This tray hangs under a spraying aircraft's rack and carries the spray pump, batteries and a height sensor, 3.1 kg in all, at up to 3 g.

Datum: tray centre, x along the skids. M4 screws hold it at (±165, ±126). Rails leave 372 mm in x, and the spray tanks 300 mm in y. Tank straps 25 mm wide loop round the rack tubes at (0, ±126) and must pass freely.

The pump's feet take M4 screws at (78 ± 38, ±30). The battery stack, 91 x 200 mm, is centred at (−118, 0), under two 25 mm straps at y = ±45. The sensor hangs below on M4 screws at (0, ±26). Hoses rise at (−24, −55) and leads at (6, 64), each through a bush for a 42 mm hole.

Crews change batteries by hand in the field. Sixty a year.

Everything here is a hole in a flat plane, so the tray is one laser-cut sheet of 6061, 2 mm thick and 356 x 270 mm, with no bends. It clears the rails and the tanks.

Open notches 35 mm wide let the tank straps pass. Four 32 x 4 mm slots, centred 2 mm outside the battery stack, take its straps so that they pull straight down. The pump and sensor holes are 5.4 mm, for M4 clinch nuts: a 2 mm sheet holds too little thread, and the screws must go in from one side.

The weakest line runs across near the middle, through the notches and both large holes, where 149 mm of sheet is left. Under 3 g the bending there is about 3.2 N m, or 32 MPa.

Hands and straps meet the outline, notches and slots, so a router breaks those edges 0.3 mm on both faces. The two large holes get rubber bushes and stay plain. The sheet is anodised.

CAD program (CadQuery, mm):

```python
"""Pump tray."""

import cadquery as cq

EDGE_BREAK = 0.3  # on cut edges that a hand meets
BEARER_Y = 126
TRAY_T = 2
TRAY_HALF = 178
TRAY_SCREW = 165
STRAP_W = 25
SUCTION_AT = (-24, -55)
SENSOR_WAY = (6, 64)
TRAY_WAY_D = 42
CLINCH_D = 5.4
PUMP_X = 78
PUMP_FEET = (38, 30)
PACK_4S = (91, 200, 42)
PACK_X = -118
PACK_STRAP_Y = 45
BOTH = (1, -1)


def corners(x, y):
    return [(x, y), (-x, y), (-x, -y), (x, -y)]


PUMP_TRAY_HOLES = [(PUMP_X + x, y) for x, y in corners(*PUMP_FEET)]
PUMP_TRAY_HOLES += [(0, s * 26) for s in BOTH]


def pump_tray_blank():
    """The edges that hands and straps meet."""
    strap_ways = (
        cq.Workplane("XY")
        .pushPoints([(0, s * BEARER_Y) for s in BOTH])
        .rect(STRAP_W + 10, 44)
        .extrude(TRAY_T)
        .edges("|Z")
        .fillet(5)
    )
    pack_slots = (
        cq.Workplane("XY")
        .pushPoints([(PACK_X + x, y) for x, y in corners(PACK_4S[0] / 2 + 2, PACK_STRAP_Y)])
        .slot2D(32, 4, 90)
        .extrude(TRAY_T)
    )
    return (
        cq.Workplane("XY")
        .rect(2 * TRAY_HALF, 2 * BEARER_Y + 18)
        .extrude(TRAY_T)
        .edges("|Z")
        .fillet(8)
        .cut(strap_ways)
        .cut(pack_slots)
    )


tray = (
    pump_tray_blank()
    .faces("<Z or >Z")
    .edges()
    .chamfer(EDGE_BREAK)
    .faces(">Z")
    .workplane(origin=(0, 0, TRAY_T))
    .pushPoints([SUCTION_AT, SENSOR_WAY])
    .hole(TRAY_WAY_D)
    .pushPoints(corners(TRAY_SCREW, BEARER_Y))
    .hole(4.5)
    .pushPoints(PUMP_TRAY_HOLES)
    .hole(CLINCH_D)
)

result = tray
```
